Two joints of a small robot's wrist cross at right angles, and this part joins the turning hub of one to the servo and bearings of the next. Take the servo's output axis and front face as datum. The hub's axis runs 13 mm behind that face, and its end stands 41 mm from the output axis; it has an 11 mm pilot, four M3 threads on a 20 mm circle, and a 3 mm dowel 10 mm from its centre, on the side away from the face and midway between two of the threads. The servo, 28 mm wide and 32 deep, reaches 34 mm toward the hub, with M2.5 bolts at 29 mm toward it and 8.5 beyond the axis, 11 to each side. In front goes a bearing housing with a 31 mm spigot, four M2.5 threads (two 16.5 mm toward the hub, 7 to each side, and two 15.5 beyond the axis, 9 to each side) and, below it, a 20 mm ring nut 3 mm thick. An M3 cover standoff stands 19 mm beyond the axis. The part holds 2.7 N m; 2,400 are needed a year.

An L shape follows from the two crossed axes, so I start from 6061-T6 angle and mill it; a bent sheet would not give seats square enough for bearings. Both legs are 5 mm thick and 28 mm wide, as wide as the servo. That thickness takes in the 3 mm ring nut and still leaves 2 mm to the servo's face.

The long leg has a 31 mm recess, 1.5 mm deep, that centres the bearing housing, and a 21 mm hole round the nut. Housing screws come from behind with sunk heads, because the servo then lies flat over them. The servo's bolts thread into the leg itself.

The short leg's inner face is 2 mm from the servo's tail, so its four M3 screws are sunk too. A pilot bore and a dowel hole set its position and angle.

The weakest loaded section runs across two of the short leg's countersinks: 14.6 x 5 mm gives 61 mm³, and 2.7 N m makes 44 MPa. After drilling, the part is anodised.

The part in FreeCAD (millimetres):

```python
"""Wrist bracket."""

import math
import FreeCAD as App
import Part
from FreeCAD import Vector

CLEAR = {2: 2.4, 2.5: 2.9, 3: 3.4, 4: 4.5, 5: 5.5, 6: 6.6}
SINK = 2.24  # ISO 10642 head, in diameters
LEAD_IN, SMALL_LEAD_IN = 0.5, 0.3
SMALL_MOUNTS = [(x, y) for x in (8.5, -29) for y in (-11, 11)]
SMALL_MOUNT_M = 2.5
RECESS_T = 1.5
DOWEL_HOLE = 3.03
CUP_SPIGOT = 31
CUP_SCREWS = [(x, side * y) for x, y in ((-16.5, 7), (15.5, 9)) for side in (-1, 1)]  # of the bearing housing; spaced unevenly, so it goes on one way only
SMALL_HOLE = 21  # in the long leg, round the ring nut
SMALL_PCD = 20
SMALL_PILOT = 11
SMALL_FACE = 13
SMALL_STANDOFF_R = 19
WRIST_FOOT, WRIST_W, WRIST_LEG, WRIST_T, WRIST_NOSE = 41, 28, 37, 5, 4.5
J4_DOWEL = (-SMALL_PCD / 2, 0)


def ring_of(pcd):
    """Four holes on a bolt circle, between the axes."""
    side = pcd / 2 * math.sqrt(0.5)
    return [(x, y) for x in (-side, side) for y in (-side, side)]


def sunk_holes(points, m, z, depth):
    """Countersunk holes for ISO 10642 screws whose heads are flush at z."""
    head_r, clear_r = SINK * m / 2, CLEAR[m] / 2
    sink = head_r - clear_r
    head = Part.makeCone(clear_r, head_r, sink, Vector(0, 0, -sink))
    shank = Part.makeCylinder(clear_r, depth - sink, Vector(0, 0, -depth))
    hole = head.fuse(shank)
    return [hole.translated(Vector(x, y, z)) for x, y in points]


def drilled(points, d, z0, z1):
    return [Part.makeCylinder(d / 2, abs(z1 - z0), Vector(x, y, min(z0, z1))) for x, y in points]


def sunk_from_below(points, m, depth):
    """The same with the heads flush under z = 0."""
    holes = sunk_holes([(x, -y) for x, y in points], m, 0, depth)
    return [hole.rotated(Vector(0, 0, 0), Vector(1, 0, 0), 180) for hole in holes]


def bore(d, z0, z1, lead_in=LEAD_IN):
    """A pilot bore with a lead-in at z0."""
    way = Vector(0, 0, math.copysign(1, z1 - z0))
    start = Vector(0, 0, z0)
    mouth = Part.makeCone(d / 2 + lead_in, d / 2, lead_in, start, way)
    hole = Part.makeCylinder(d / 2, abs(z1 - z0) - lead_in, start + way * lead_in, way)
    return mouth.fuse(hole)


def small_seat(thick):
    # the recess is wider than the leg: its seam is turned to the open side
    recess = bore(CUP_SPIGOT, thick, thick - RECESS_T, SMALL_LEAD_IN).rotated(Vector(0, 0, 0), Vector(0, 0, 1), 90)
    return [
        recess,
        *drilled([(0, 0)], SMALL_HOLE, 0, thick),
        *drilled(SMALL_MOUNTS, SMALL_MOUNT_M, 0, thick),
        *sunk_from_below(CUP_SCREWS, 2.5, thick),
    ]


def bracket_outline(foot, wide, tip, r):
    """The long leg of an angle bracket, with its end rounded."""
    y = wide / 2
    k = r * (1 - math.sqrt(0.5))
    a, b = Vector(-foot, -y, 0), Vector(tip - r, -y, 0)
    c, d = Vector(tip, r - y, 0), Vector(tip, y - r, 0)
    e, f = Vector(tip - r, y, 0), Vector(-foot, y, 0)
    edges = [
        Part.LineSegment(a, b).toShape(),
        Part.Arc(b, Vector(tip - k, k - y, 0), c).toShape(),
        Part.LineSegment(c, d).toShape(),
        Part.Arc(d, Vector(tip - k, y - k, 0), e).toShape(),
        Part.LineSegment(e, f).toShape(),
        Part.LineSegment(f, a).toShape(),
    ]
    return Part.Face(Part.Wire(edges))


WRIST_OUTLINE = (WRIST_FOOT, WRIST_W, SMALL_STANDOFF_R + WRIST_NOSE, 12)
# x of the sole points up, its z along the long leg
WRIST_SOLE = App.Placement(Vector(WRIST_T - WRIST_FOOT, 0, -SMALL_FACE), App.Rotation(Vector(1, 0, 1), 180))

long_leg = bracket_outline(*WRIST_OUTLINE).extrude(Vector(0, 0, WRIST_T))
short_leg = Part.makeBox(WRIST_T, WRIST_W, WRIST_LEG - WRIST_T, Vector(-WRIST_FOOT, -WRIST_W / 2, WRIST_T - WRIST_LEG))
bracket = long_leg.fuse(short_leg).removeSplitter()

bracket = bracket.cut(small_seat(WRIST_T) + drilled([(SMALL_STANDOFF_R, 0)], 3, 0, WRIST_T))

sole_holes = [
    *sunk_holes(ring_of(SMALL_PCD), 3, 0, WRIST_T),
    bore(SMALL_PILOT, -WRIST_T, 0),
    *drilled([J4_DOWEL], DOWEL_HOLE, 0, -WRIST_T),
]
bracket = bracket.cut([hole.transformed(WRIST_SOLE.toMatrix()) for hole in sole_holes])

result = bracket
Part.show(result)
```
